This hollow stem carries the grit cup's lid under a blasting gun and leads the grit upward. Use the top face of the lid's tower as datum.

Lid: cast aluminium, with a 10.2 mm hole over the tower's top 8 mm, wider below, and a flat nut seat 32.5 mm down. An M10 x 1 nut, 8.4 mm high, clamps there. Right under it comes the pickup tube, tapped M10 x 1 for 14 mm. On the tower lies a loose steel ring, 2 mm thick with a 10.5 mm bore.

Above: a union nut with an 11.6 mm hole in a 2 mm lip, whose underside stands 3 mm up when tight, and a 13 mm bore inside. It pulls the stem into a 60 degree conical socket, 11 mm wide at its mouth 9 mm up.

The full cup is 2 kg, centred 110 mm down. Twisting the cup puts up to 2.3 N m on the lid, which mustn't turn on the stem. Grit is up to 0.5 mm and needs 6 mm clear. 20,000 a year.

One turned piece does the hanging, sealing and feeding. I use 11SMnPb30 steel bar, zinc plated, with a 6 mm bore right through.

The top is a 60 degree cone that seals in the socket without a gasket. Under it a 12.8 mm head catches the union nut's lip, and an 11.5 mm neck lets the nut turn. The neck's lower shoulder bears on the ring, 2 mm above the tower.

To stop the lid turning, a 10.3 mm knurl is pressed into the tower's 10.2 mm hole. Below it the shank slims to 10 mm and passes freely.

The M10 x 1 thread is 24 mm long and serves both nut and tube, with 12 mm engaged in the tube. The whole stem is 64.5 mm long.

With the gun on its side, the cup puts 20 N x 110 mm = 2.2 N m on the section at the tower's top, about 23 MPa.

The model, in CadQuery:

```python
"""Feed stem. z runs up from the underside of the grit cup; the datum, the top face of the lid's tower, is at TOWER_Z."""

import cadquery as cq

BARREL_Z = 212.5
SPIGOT_Z = -29.5
M10 = (10, 1)
FEED_BORE, CONE_D, CONE_L = 6.1, 11, 4.2  # 60 degree union cone
UNION_LIP = 2
UNION_Z = 177
FEED_HEAD_D = 12.8
FEED_NECK_D = 11.5
FEED_END = 121
STEM_BORE = 6
KNURL_D, KNURL_L = 10.3, 8  # the stem's knurl keys it in the lid's tower
WASHER_T = 2
TOWER_Z = 174

CONE_Z, CONE_SLOPE = BARREL_Z + SPIGOT_Z, (CONE_D - FEED_BORE) / 2 / CONE_L
FEED_TOP = CONE_Z + 2.5
FEED_SHANK = [(M10[0] / 2 - 0.7, FEED_END), (M10[0] / 2, FEED_END + 0.7), (M10[0] / 2, TOWER_Z - KNURL_L - 0.5), (KNURL_D / 2, TOWER_Z - KNURL_L), (KNURL_D / 2, TOWER_Z + WASHER_T),
              (FEED_NECK_D / 2, TOWER_Z + WASHER_T), (FEED_NECK_D / 2, UNION_Z + UNION_LIP), (FEED_HEAD_D / 2, UNION_Z + UNION_LIP)]
FEED_HEAD = [(FEED_HEAD_D / 2, CONE_Z - 0.8), *((CONE_D / 2 - (z - CONE_Z) * CONE_SLOPE, z) for z in (CONE_Z - 0.8, FEED_TOP))]
profile = [*FEED_SHANK, *FEED_HEAD, (STEM_BORE / 2, FEED_TOP), (STEM_BORE / 2, FEED_END)]

result = cq.Workplane("XZ").polyline(profile).close().revolve(360, (0, 0, 0), (0, 1, 0))
```
